A toy robot's blaster, 229 g loaded, must slide on and off the robot's deck by hand with about 10 N. This piece is the fixed half of that joint.

Datum: floor under the wheel axle's middle, −y forward, z up, mm. The deck lies at z 64. It has 2.5 mm holes at (0, −21) and (0, −12.5), open from below, and two ribs 1.6 high with outer faces at x ±7.95, y −21 to −8.5. From y −30.5 to −37.9 it steps up over x ±9.7, to z 72 at the rear and 73 at the front. Behind this step the contact block's leads go down through an opening, x ±6.1, y −29.6 to −24.2.

The blaster slides along a line that rises forward at 8°. In a frame tilted so about (0, 0, 100.5):
- its floor is at z −25.4, its side walls at x ±13.05;
- lips reach in to x ±10.0, tops at z −27.65, y −26 to −19 and −12 to −5;
- catch windows lie at x ±3.2 to ±7.0, y −24.5 to −20.7;
- it goes on rearward and stops at y −33.3.

A four-pole contact block, 11.4 × 6 × 4.8, faces forward at y −33.3, centred at z −29.9. We need 100,000 a year, and they must stand drops from 850 mm.

The piece is a rail on a hollow pedestal, moulded in ABS because the catches have to spring. The mould parts along the rail's slanted underside, so the overhang needs no slide.

The rail is 25.6 mm wide and 1.8 mm thick. It leaves 0.25 mm to each side wall and 0.15 mm over the lips. Its front corners taper over 7 mm to find the groove. The front edge at y −33.3 is the stop.

Two tongues, 3 mm wide and 16 mm long, are cut free in the rail. Their barbs stand 1.05 mm high; the floor runs 0.3 mm above the rail, so they bend by 0.75 mm. The strain at the root is 1.5 × 1.8 × 0.75 / 14² = 1.0 %, which ABS takes repeatedly.

The pedestal is 19.2 mm wide with 1.5 mm walls, which drop over the deck's ribs. Two posts inside take screws from below. Shoulders behind the contact block take the push of the mating pins.

CAD program (FreeCAD, mm):

```python
"""Dock."""

import math
import FreeCAD as App
import Part
from FreeCAD import Vector

DRAFT, PIN_DRAFT = 1.2, 0.6
SMALL_SCREW = dict(pilot=1.7, boss=4.4)
DECK_Z = 64
BORE_Z, ELEVATION = 100.5, 8
RAIL_X, RAIL_Y, RAIL_Z, PEDESTAL_X, DOCK_SCREWS = 12.8, (-33.3, -3), (-27.5, -25.7), 9.6, (-21, -12.5)
LATCH_X = (3.6, 6.6)
LATCH_Y = (-24, -8)
LATCH_BARB = 1.05
CONTACT_SIZE = (11.4, 6, 4.8)
PEDESTAL_Y = (-30.2, -6.8)
STOP_X = 8.2


def tan(angle):
    return math.tan(math.radians(angle))


BLASTER = App.Placement(Vector(0, 0, BORE_Z), App.Rotation(Vector(1, 0, 0), -ELEVATION))


def on_blaster(shape):
    """A shape moved from the blaster's frame to the dock's."""
    return shape.transformed(BLASTER.toMatrix())


def spot(axis, at, along):
    return Vector(*{"X": (along, *at), "Z": (*at, along)}[axis])


def whole(outline):
    """A symmetric outline from one half."""
    return [*outline, *((-u, v) for u, v in reversed(outline))]


def square(u0, u1, v0, v1):
    return [(u0, v0), (u1, v0), (u1, v1), (u0, v1)]


def normals(outline):
    """The outward normal of the edge that leaves each corner."""
    edges = list(zip(outline, [*outline[1:], outline[0]]))
    way = math.copysign(1, sum(a[0] * b[1] - a[1] * b[0] for a, b in edges))
    return [(way * (b[1] - a[1]) / math.dist(a, b), way * (a[0] - b[0]) / math.dist(a, b)) for a, b in edges]


def grown(outline, by):
    out = normals(outline)
    mitres = [(a[0] + b[0], a[1] + b[1], 1 + a[0] * b[0] + a[1] * b[1]) for a, b in zip([out[-1], *out], out)]
    return [(u + by * du / k, v + by * dv / k) for (u, v), (du, dv, k) in zip(outline, mitres)]


def pad(axis, outline, start, end, draft=DRAFT):
    """An outline extruded along an axis; it narrows by the draft, or widens if that is negative."""
    near = [spot(axis, p, start) for p in outline]
    far = [spot(axis, p, end) for p in grown(outline, -abs(end - start) * tan(draft))]
    rings = [near, far, *([near[k - 1], near[k], far[k], far[k - 1]] for k in range(len(near)))]
    return Part.Solid(Part.Shell([Part.Face(Part.makePolygon([*ring, ring[0]])) for ring in rings]))


def post(at, d, start, end, draft):
    """A round boss or hole going up, d across at its start."""
    long = end - start
    return Part.makeCone(d / 2, d / 2 - long * tan(draft), long, Vector(*at, start))


def block(x0, x1, y0, y1, z0, z1):
    return Part.makeBox(x1 - x0, y1 - y0, z1 - z0, Vector(x0, y0, z0))


def pilot(at, screw, mouth, end):
    return post(at, screw["pilot"], mouth, end, PIN_DRAFT)


front, rear = PEDESTAL_Y
dock = on_blaster(pad("Z", whole([(PEDESTAL_X - 1, RAIL_Y[0]), (RAIL_X, RAIL_Y[0] + 7), (RAIL_X, RAIL_Y[1])]), *RAIL_Z, 10))
under = on_blaster(block(-20, 20, -60, 20, -50, RAIL_Z[0] + 0.5))
walls = pad("Z", square(-PEDESTAL_X, PEDESTAL_X, front, rear), DECK_Z, 84, -0.6).cut(
    pad("Z", square(-PEDESTAL_X + 1.5, PEDESTAL_X - 1.5, front - 2, rear - 1.5), DECK_Z, 84, 0.6))
dock = dock.fuse(walls.common(under)).removeSplitter()

# the nose that the blaster stops on
dock = dock.fuse(on_blaster(block(-STOP_X, STOP_X, RAIL_Y[0], RAIL_Y[0] + 2, *RAIL_Z))).removeSplitter()

# shoulders behind the contacts
back = BLASTER.multVec(Vector(0, RAIL_Y[0] + CONTACT_SIZE[1], RAIL_Z[0]))
shoulders = [pad("Z", square(way * 4.7, way * (PEDESTAL_X - 1), back.y, back.y + 1.5), back.z + 0.3, back.z - 3) for way in (1, -1)]
dock = dock.multiFuse(shoulders).removeSplitter()

# two sprung tongues that click into the blaster's floor
(tip, root), high = LATCH_Y, LATCH_BARB
tip_y, root_y = (BLASTER.multVec(Vector(0, y, RAIL_Z[0])).y for y in LATCH_Y)
for x0, x1 in (LATCH_X, (-LATCH_X[1], -LATCH_X[0])):
    slot = block(x0 - 1, x1 + 1, tip_y - 1, root_y, 70, 90).cut(block(x0, x1, tip_y, root_y, 70, 90))
    dock = dock.cut(slot.common(on_blaster(block(-20, 20, -60, 20, RAIL_Z[0] - 0.1, -20))))
    barb = pad("X", [
        (tip, RAIL_Z[1] - 0.5),
        (tip, RAIL_Z[1]),
        (tip + 1.8, RAIL_Z[1] + high),
        (tip + 3.5 - high, RAIL_Z[1] + high),
        (tip + 3.5, RAIL_Z[1]),
        (tip + 3.5, RAIL_Z[1] - 0.5),
    ], x0, x1, 0)
    dock = dock.fuse(on_blaster(barb)).removeSplitter()

for y in DOCK_SCREWS:
    boss = post((0, y), SMALL_SCREW["boss"], DECK_Z, 84, -0.6).cut(pilot((0, y), SMALL_SCREW, DECK_Z, 84))
    dock = dock.fuse(boss.common(under)).removeSplitter()

result = dock
Part.show(result)
```
